This part joins the elbow and wrist of a concrete printing arm. From the elbow axis, x points to the wrist, y along the axis, z up. The elbow reducer mounts at y −95 (230 mm spigot, sixteen M12 on 288 mm), its motor at y +135 (150 mm spigot, four M12 on 215 mm). Two motors sit at x −195, z +41 and −123 (110 mm spigots, four M8 on 145 mm); their 28 mm shafts run through to the wrist. The wrist mounts at x 753, z −41 (186 mm spigot, eight M10 on 212 mm), and a motor 125 mm square reaches about 250 mm back from it, with its plugs out to y 96. A hose hanger needs M16 at (482, 128, −20); cable saddles need M8 on top, near x −170 and 205. The controller limits the elbow's travel; past it, a lug 215 mm from the axis must meet a horn on the upper arm, at y −146 to −198. Elbow torque peaks at 13.25 kN·m. It works outdoors, and its weight loads every joint before it. Ten a year.

A motor and two shafts fill the inside, so the part is a shell with machined faces at both sides and both ends. At ten a year a sand casting with one core makes that shape in one piece; milling it from solid would waste most of the block. A356 keeps the weight down.

The shell changes from a squarish box at the elbow to a round neck near the wrist. Walls are 11 mm. Even if the full 13.25 kN·m reached the neck, 236 mm across, it would cause 13.25 kN·m / 418 cm³ = 32 MPa. The lug is the weak spot: driven against the horn, it takes 13.25 kN·m / 0.215 m = 62 kN, about 60 mm out from an 11 mm wall, with no buffer between. Nothing yet shows that this wall holds. Before the part is made, the wall behind the lug, still 11 mm in the model, must be thickened inward to 34 mm, like the reducer's seat beside it, and the blow of the moving arm worked out.

Threads need more metal than walls do: the rear wall is 24 mm thick and the front one 34 mm. The openings for reducer, motors and wrist also support the core and let the sand out. Mounting faces carry 4 mm of stock, and every spigot has a machined recess. Local bosses hold the M16 and M8 threads, and a 50 mm hole in the top lets in the inner motor's cables. Left open, that hole would let in rain, and in a shell without drains the water would gather round the motors and shaft bearings. So a split rubber boot, bedded in sealant, closes the hole round the cables, and the underside has an 8 mm drain at each end, at x −160 and x 745 on y 0. Water runs to the rear one when the forearm is level, and to the front one, in the way of the lower shaft, when it points down.

The model, in CadQuery:

```python
"""Forearm."""

import math
import cadquery as cq

PITCH = {8: 1.25, 10: 1.5, 12: 1.75}  # ISO 261: coarse
TAP_RUN_OUT = 3  # pitches of drilled hole under a thread
DRILL_POINT = 140
LEAD_IN = 0.8
STOCK = 4  # on the machined faces of castings
X, Y, Z = cq.Vector(1, 0, 0), cq.Vector(0, 1, 0), cq.Vector(0, 0, 1)


def facing(normal, x=0, y=0, z=0):
    """The workplane through a point that looks along one of the axes."""
    return cq.Workplane(cq.Plane((x, y, z), Y if normal.x else X, normal))


def polar(r, angle):
    return r * math.cos(math.radians(angle)), r * math.sin(math.radians(angle))


def ring(count, circle):
    """A bolt circle; its holes straddle the x axis."""
    return tuple(polar(circle / 2, 180 / count + k * 360 / count) for k in range(count))


class Holes:
    """Like holes in one face. kind: through, tapped or tapped through."""

    def __init__(self, face, at, d, depth, kind="through"):
        self.face, self.at, self.d, self.depth, self.kind = face, at, d, depth, kind


class Seat:
    """A round machined face: its floor, its diameter and the height cleared over it. A pilot has a lead-in."""

    def __init__(self, floor, d, height, pilot=False):
        self.floor, self.d, self.height, self.pilot = floor, d, height, pilot


class Motor:
    def __init__(self, square, pilot, circle):
        self.square, self.pilot, self.circle = square, pilot, circle


class Reducer:
    """A cycloidal reducer."""

    def __init__(self, flange, spigot, case_at):
        self.flange, self.spigot, self.case_at = flange, spigot, case_at


FOREARM_DROP = 41
LARGE = Motor(square=180, pilot=150, circle=215)
SMALL = Motor(square=125, pilot=110, circle=145)
SPIGOT = 5  # height of every centring spigot; its recess is 1 deeper
R3 = Reducer(flange=310, spigot=230, case_at=ring(16, 288))
FOREARM_FACE_Y = -95
FOREARM_BACK, FOREARM_NOSE, FOREARM_WALL, SHAFT_OFFSET = -195, 753, 11, 82
FOREARM_ROWS = [(FOREARM_BACK - STOCK, -88, 122, -212, 160, 7), (-90, -90, 128, -206, 160, 7), (40, -90, 130, -196, 156, 6), (200, -100, 128, -182, 128, 4), (400, -116, 120, -164, 90, 2.5),
                (560, -118, 118, -159, 77, 2), (FOREARM_NOSE + STOCK, -119, 119, -160, 78, 2)]
A3_REDUCER = facing(-Y, y=FOREARM_FACE_Y)
A3_MOTOR = facing(Y, y=135)
WRIST_MOTORS = [facing(-X, FOREARM_BACK, 0, s * SHAFT_OFFSET - FOREARM_DROP) for s in (1, -1)]
NOSE, NOSE_BORE, NOSE_PILOT = facing(X, FOREARM_NOSE, 0, -FOREARM_DROP), 176, 186
NOSE_SCREWS = tuple(polar(106, quarter + a) for quarter in range(0, 360, 90) for a in (30, 60))
LOAD_PADS, LOAD_PAD_Z = (-170, 205), 172  # x of the two pads for the cable saddles
FOREARM_CLAMPS = Holes(facing(Z, z=LOAD_PAD_Z), ((LOAD_PADS[0], 60), (LOAD_PADS[1], 20)), 8, 14, "tapped")
HANGER = Holes(facing(Y, 482, 128, -20), ((0, 0),), 16, 28, "tapped through")
A6_CABLE_HOLE = (300, 50)  # a split rubber boot closes it round the cables
DRAINS = [Holes(facing(-Z, x, z=z), ((0, 0),), 8, 20) for x, z in ((-160, -212), (745, -162))]  # through the underside; the front one into the lower shaft's way
FOREARM_SEATS = [Seat(A3_REDUCER, R3.flange + 6, STOCK + 2), Seat(A3_REDUCER.workplane(offset=-SPIGOT - 1), R3.spigot, SPIGOT + 1, True),
                 Seat(A3_MOTOR, 270, STOCK), Seat(A3_MOTOR.workplane(offset=-SPIGOT - 1), LARGE.pilot, SPIGOT + 1, True),
                 Seat(facing(-X, FOREARM_BACK, 17, -26), 430, STOCK), *(Seat(m.workplane(offset=-SPIGOT - 1), SMALL.pilot, SPIGOT + 1, True) for m in WRIST_MOTORS),
                 Seat(NOSE, 250, STOCK), Seat(NOSE.workplane(offset=-SPIGOT - 1), NOSE_PILOT, SPIGOT + 1, True)]
FOREARM_HOLES = [Holes(A3_REDUCER, R3.case_at, 12, 22, "tapped"), Holes(A3_MOTOR, ring(4, LARGE.circle), 12, 21, "tapped"),
                 *(Holes(m, ring(4, SMALL.circle), 8, 15, "tapped") for m in WRIST_MOTORS), Holes(NOSE, NOSE_SCREWS, 10, 22, "tapped")]


def section(x, y0, y1, z0, z1, n, mid, slope):
    """The outline across X at x: y0 to y1 wide at height mid, z0 to z1 high. n: 2 an ellipse, 3 full, 6 nearly square. Both halves lean in from mid by slope, the draft."""
    y, half, edges = (y0 + y1) / 2, (y1 - y0) / 2, []
    for high in (z1 - mid, z0 - mid):
        lean = min(slope * abs(high), 0.6 * half)
        turns = [k * math.pi / 400 for k in range(401)]
        rise = [abs(math.sin(t)) ** (2 / n) if 0 < k < 400 else 0 for k, t in enumerate(turns)]
        fine = [cq.Vector(x, y + (half - lean * r) * math.copysign(abs(math.cos(t)) ** (2 / n), math.cos(t)), mid + high * r) for t, r in zip(turns, rise)]
        run = [0]
        for a, b in zip(fine, fine[1:]):
            run.append(run[-1] + (b - a).Length)
        points = [fine[0]]
        for k in range(1, 12):
            s = run[-1] * k / 12
            i = sum(length <= s for length in run) - 1
            points.append(fine[i] + (fine[i + 1] - fine[i]) * ((s - run[i]) / (run[i + 1] - run[i])))
        points.append(fine[-1])
        ways = [cq.Vector(0, -lean, way * high).normalized() * (run[-1] / 12) for way in (1, -1)]
        edges.append(cq.Edge.makeSpline(points, tangents=ways, parameters=list(range(13)), scale=False))
    return cq.Wire.assembleEdges(edges)


def even(rows):
    """Rows at even steps, on curves that pass through the given ones and never overshoot them: a loft through uneven sections bulges."""
    steps = [math.hypot(b[0] - a[0], max(abs(v - u) for u, v in zip(a[1:5], b[1:5]))) for a, b in zip(rows, rows[1:])]
    rates = [[(v - u) / h for u, v in zip(a, b)] for a, b, h in zip(rows, rows[1:], steps)]
    slopes = [rates[0], *([2 * p * q / (p + q) if p * q > 0 else 0 for p, q in zip(a, b)] for a, b in zip(rates, rates[1:])), rates[-1]]
    out, count = [], min(max(round(sum(steps) / 15), 20), 40)
    for i in range(count):
        s, k = i * sum(steps) / (count - 1), 0
        while k < len(steps) - 1 and s > steps[k]:
            s, k = s - steps[k], k + 1
        t, h = s / steps[k], steps[k]
        out.append([(1 + 2 * t) * (1 - t) ** 2 * a + t * (1 - t) ** 2 * h * p + t * t * (3 - 2 * t) * b + t * t * (t - 1) * h * q
                    for a, b, p, q in zip(rows[k], rows[k + 1], slopes[k], slopes[k + 1])])
    return out


def forearm_body(wall=0, past=1.0, draft=1.5):
    """A smooth solid along X through the forearm's rows. With wall: the room inside, which runs past the open ends."""
    rows = FOREARM_ROWS
    if wall:
        slope = lambda k, i: (rows[min(k + 1, len(rows) - 1)][i] - rows[max(k - 1, 0)][i]) / (rows[min(k + 1, len(rows) - 1)][0] - rows[max(k - 1, 0)][0])
        inner = [(r[0], *(r[i] + wall * math.hypot(1, slope(k, i)) * (1 if i % 2 else -1) for i in range(1, 5)), r[5]) for k, r in enumerate(rows)]
        first, last = inner[0], inner[-1]
        rows = [(first[0] - past, *first[1:]), *inner[1:-1], (last[0] + past, *last[1:])]
    rows = even(rows)
    near = [(rows[max(k - 1, 0)], rows[min(k + 1, len(rows) - 1)]) for k in range(len(rows))]
    steep = [min(math.hypot(1, max(abs(b[1] - a[1]), abs(b[2] - a[2])) / (b[0] - a[0])), 4) for a, b in near]
    wires = [section(*r, -FOREARM_DROP, math.tan(math.radians(draft)) * s) for r, s in zip(rows, steep)]
    return cq.Workplane(obj=cq.Solid.makeLoft(wires))


def rounded(length, width, radius):
    """A sketch of a rectangle with round corners."""
    return cq.Sketch().rect(length, width).vertices().fillet(radius)


def pad(face, length, width, radius, start, end):
    """A block with round corners along a face's normal, from start to end."""
    return face.workplane(offset=start).placeSketch(rounded(length, width, radius)).extrude(end - start)


def boss(face, d, start, end):
    """A cylinder along a face's normal, from start to end."""
    return face.workplane(offset=start).circle(d / 2).extrude(end - start)


def cutters(face, points, at=((0, 0),)):
    """A revolved (r, z) profile at each point of a face."""
    tool = cq.Workplane("XZ").polyline(points).close().revolve(360, (0, 0), (0, 1)).val()
    return face.pushPoints(at).eachpoint(lambda loc: tool.moved(loc), True)


def drill(part, *patterns):
    for h in patterns:
        r = h.d / 2
        end = [(r, -h.depth), (0, -h.depth)]
        if h.kind == "tapped":
            core, deep = r - PITCH[h.d] / 2, h.depth + TAP_RUN_OUT * PITCH[h.d]
            end = [(r, -h.depth), (core, -h.depth), (core, -deep), (0, -deep - core / math.tan(math.radians(DRILL_POINT / 2)))]
        part = part.cut(cutters(h.face, [(0, 0), (r, 0), *end], h.at))
    return part


def machine(part, seats):
    for s in seats:
        r = s.d / 2
        mouth = [(r, s.height - LEAD_IN), (r + LEAD_IN, s.height), (0, s.height)] if s.pilot else [(r, s.height + 1), (0, s.height + 1)]
        part = part.cut(cutters(s.floor, [(0, 0), (r, 0), *mouth]))
    return part


def forearm_form():
    form = forearm_body()
    form = form.union(boss(A3_REDUCER, R3.flange + 2, -40, STOCK))
    form = form.union(pad(A3_MOTOR, LARGE.square + 10, LARGE.square + 10, 24, STOCK - 30, STOCK))

    load_pad = (
        facing(Z, z=LOAD_PAD_Z)
        .placeSketch(rounded(40, 130, 19))
        .extrude(-72, taper=-3)
        .faces(">Z").edges().fillet(4)
    )
    for x in LOAD_PADS:
        form = form.union(load_pad.translate((x, 18, 0)))

    # lug that meets the upper arm's horn past the elbow's travel
    half_turn = math.radians(14)
    stop = (
        facing(-Y, y=-60)
        .center(*polar(215 * math.cos(half_turn), 16))
        .slot2D(2 * 215 * math.sin(half_turn) + 2 * 26, 2 * 26, 106)
        .extrude(112)
        .faces("<Y").edges().fillet(8)
    )
    form = form.union(stop)

    # a swell on the side, ahead of the elbow motor
    swell = (
        cq.Workplane("XZ", origin=(165, 116, -32))
        .polyline([(0, -85), (20, -40), (27, 30), (22, 72), (0, 72)]).close()
        .revolve(360, (0, 0), (0, 1))
    )
    return form.union(swell).union(boss(HANGER.face, 34, -18, 0))


def forearm_room():
    room = (
        forearm_body(FOREARM_WALL)
        .intersect(facing(X, FOREARM_BACK + 24).rect(600, 600).extrude(FOREARM_NOSE - FOREARM_BACK - 58))
        .cut(boss(A3_REDUCER, R3.flange + 14, -34, 0))
        .cut(pad(A3_MOTOR, LARGE.square + 14, LARGE.square + 14, 24, -34, 0))
        .cut(boss(HANGER.face, 30, -26, 0))
        .union(boss(A3_REDUCER, 210, -50, 50))
        .union(boss(A3_MOTOR, LARGE.pilot - 10, -50, 50))
    )
    for motor in WRIST_MOTORS:
        room = room.union(boss(motor, SMALL.pilot - 10, -40, 50))
    return (
        room.union(boss(NOSE, NOSE_BORE, -50, 50))
        .union(pad(NOSE, 50, 208, 16, -50, 50))  # ways for the two shafts and the inner motor's plugs
        .union(pad(NOSE.center(50, 0), 100, 76, 10, -50, 50))
        .union(boss(facing(Z, A6_CABLE_HOLE[0], 45), A6_CABLE_HOLE[1], 40, 150))
    )


forearm = forearm_form().cut(forearm_room())
forearm = machine(forearm, FOREARM_SEATS)
forearm = drill(forearm, *FOREARM_HOLES, FOREARM_CLAMPS, HANGER, *DRAINS)

result = forearm
```
